Design the piece that joins a bought rubber track, used as a tyre, to the output of a small gear motor on a classroom robot.

Measure from the outer face of the motor's horn, on the axis, outward positive.

- Horn: 21 mm across, 2 mm thick, six 2 mm holes through it on a 15 mm circle.
- Centre screw: M3 x 8 pan head; the output's thread starts 1.2 mm behind the horn's face and is 7 mm deep.
- Track: 18 mm wide, from 1.4 to 19.4 mm; 36 round ribs inside, of 1.8 mm radius, their tips on a 35.9 mm radius when free; the band between them lies at 37.7 mm.
- Torque: 0.4 N m when a pupil holds the wheel.
- Load on the tyre: 12 N, when someone pushes hard on the car.
- The tyre must go on by hand and must not creep.
- Ten a year, dry indoor use.

Torque has to pass twice, from horn to disc and from disc to rubber, and neither joint should rely on friction.

At the horn, six 1.6 mm pegs enter the holes by 1.8 mm. Sharing 0.4 N m evenly, each takes 8.9 N, about 20 MPa in bending at its root, which PA12 stands. A ring of 21.4 mm bore centres the disc on the horn.

At the rim, the 73 mm diameter stretches the track by 1.2 mm across. Thirty-six teeth, 1 mm high, stand between its ribs and stop creep. A 0.5 mm lead-in helps the tyre on.

The disc is a shallow dish, 7.4 mm deep, with a 2 mm web and a 1.5 mm rim. It leaves the outer 12 mm of the track unsupported, which I accept. A 12 N load at the track's middle, 10.4 mm out, tips the disc over the horn's edge and adds only 12 x 10.4 / 10.5 = 12 N to the centre screw.

It is sintered lying flat, so that rim and pegs come out round.

The model, in CadQuery:

```python
"""Wheel disc. The horn's face on z = 0, the dish open toward +z."""

import math
import cadquery as cq

M3_CLEAR = 3.4
DISC_R, DISC_DEPTH = 36.5, 7.4
DISC_T, DISC_RIM_T = 2, 1.5
DISC_LEAD = 0.5  # lead-in for the tyre
DISC_STEP_R, DISC_STEP = 29, 1.2
DISC_TOOTH_W, DISC_TOOTH_H = 1.6, 1  # they lie between the tyre's inner ribs
PEG_D, PEG_L, PEG_CIRCLE, PEGS = 1.6, 1.8, 15, 6
RING_T, RING_H, RING_PLAY = 1, 1.2, 0.2  # ring round the horn
RIBS = 36
HORN_D = 21


def disc_dish():
    """The hollow of the dish, from the axis outward."""
    lean = (DISC_DEPTH - DISC_STEP - DISC_T) * math.tan(math.radians(3))
    return (
        cq.Workplane("XZ")
        .polyline([
            (0, DISC_T),
            (DISC_STEP_R - DISC_STEP / 2, DISC_T),
            (DISC_STEP_R, DISC_T + DISC_STEP),
            (DISC_R - DISC_RIM_T - lean, DISC_T + DISC_STEP),
            (DISC_R - DISC_RIM_T, DISC_DEPTH),
            (0, DISC_DEPTH),
        ])
        .close()
        .revolve(360, (0, 0), (0, 1))
        .edges(cq.selectors.RadiusNthSelector(-2))
        .fillet(0.8)
    )


dish = disc_dish()
teeth = (
    cq.Workplane("XY")
    .workplane(offset=DISC_STEP)
    .polarArray(DISC_R, 180 / RIBS, 360, RIBS)
    .rect(2 * DISC_TOOTH_H, DISC_TOOTH_W)
    .extrude(DISC_DEPTH - DISC_STEP - DISC_LEAD)
)
ring = (
    cq.Workplane("XY")
    .circle(HORN_D / 2 + RING_PLAY + RING_T)
    .circle(HORN_D / 2 + RING_PLAY)
    .extrude(-RING_H)
)
pegs = (
    cq.Workplane("XY")
    .polarArray(PEG_CIRCLE / 2, 0, 360, PEGS)
    .circle(PEG_D / 2)
    .extrude(-PEG_L)
)
disc = (
    cq.Workplane("XZ")
    .polyline([
        (0, 0),
        (DISC_STEP_R + DISC_STEP / 4, 0),
        (DISC_STEP_R + DISC_STEP, DISC_STEP),
        (DISC_R, DISC_STEP),
        (DISC_R, DISC_DEPTH - DISC_LEAD),
        (DISC_R - DISC_LEAD, DISC_DEPTH),
        (0, DISC_DEPTH),
    ])
    .close()
    .revolve(360, (0, 0), (0, 1))
    .union(teeth)
    .cut(dish)
    .union(ring)
    .union(pegs)
    .edges("<Z")
    .chamfer(0.3)
    .copyWorkplane(cq.Workplane("XY"))
    .circle(M3_CLEAR / 2)
    .cutThruAll()
)

result = disc
```
